Air cylinders leave our shop with two open G1/4 ports, and dirt in a port would ruin the seals. This part closes one port through storage and transport, and the fitter pulls it out by hand and throws it away. The port's thread is 11.8 mm across its crests and 13.16 mm across its roots, 15.5 mm deep, and it opens on a flat machined face. A needle adjuster, which must stay free, begins 9 mm from the port's axis. There is no pressure to hold. Yearly need: 40,000.

It only has to stick in a thread and come out again, so a soft tapered cup will do. I mould it in LDPE, which gives way to the thread crests without damaging them.

The cup is 12.2 mm across under the flange, 0.4 mm more than the crests, and narrows by 3° a side to about 11.5 mm at its end, 7 mm down. It starts easily and tightens over the last few millimetres. The same taper frees it from the mould.

The flange is 15 mm across and 1.5 mm thick. It covers the 13.16 mm thread, gives fingernails an edge to pull on, and at 7.5 mm radius stays clear of the adjuster. The cup is hollow from outside, with walls about 1.5 mm thick, so it cools evenly and can flex inward as it goes in.

CAD program (CadQuery, mm):

```python
"""Dust plug. A tapered cup that sticks in the crests of the port's thread."""

from math import radians, tan
import cadquery as cq

EDGE = 0.5
FLANGE_D, FLANGE_T, PLUG_D, PLUG_L, PLUG_WALL = 15, 1.5, 12.2, 7, 1.5  # 0.4 tight in the port's core
PLUG_MOUTH = 10.5
PLUG_TAPER = 3


def taper(length, angle):
    """What a draft takes off a diameter."""
    return 2 * length * tan(radians(angle))


hollow = PLUG_D - 2 * PLUG_WALL
outline = [  # (diameter, z)
    (0, -PLUG_L),
    (PLUG_D - taper(PLUG_L, PLUG_TAPER), -PLUG_L),
    (PLUG_D, 0),
    (FLANGE_D, 0),
    (FLANGE_D, FLANGE_T),
    (PLUG_MOUTH, FLANGE_T),
    (PLUG_MOUTH - taper(FLANGE_T, PLUG_TAPER), 0),
    (hollow, -EDGE),
    (hollow - taper(PLUG_L, PLUG_TAPER), PLUG_WALL - PLUG_L),
    (0, PLUG_WALL - PLUG_L),
]

plug = (
    cq.Workplane("XZ")
    .polyline([(d / 2, z) for d, z in outline])
    .close()
    .revolve(360, (0, 0), (0, 1))
    .edges("%CIRCLE and (>Z or >>Z[1])")  # the flange's top rims and the rim of the cup's floor
    .fillet(EDGE)
)

result = plug
```
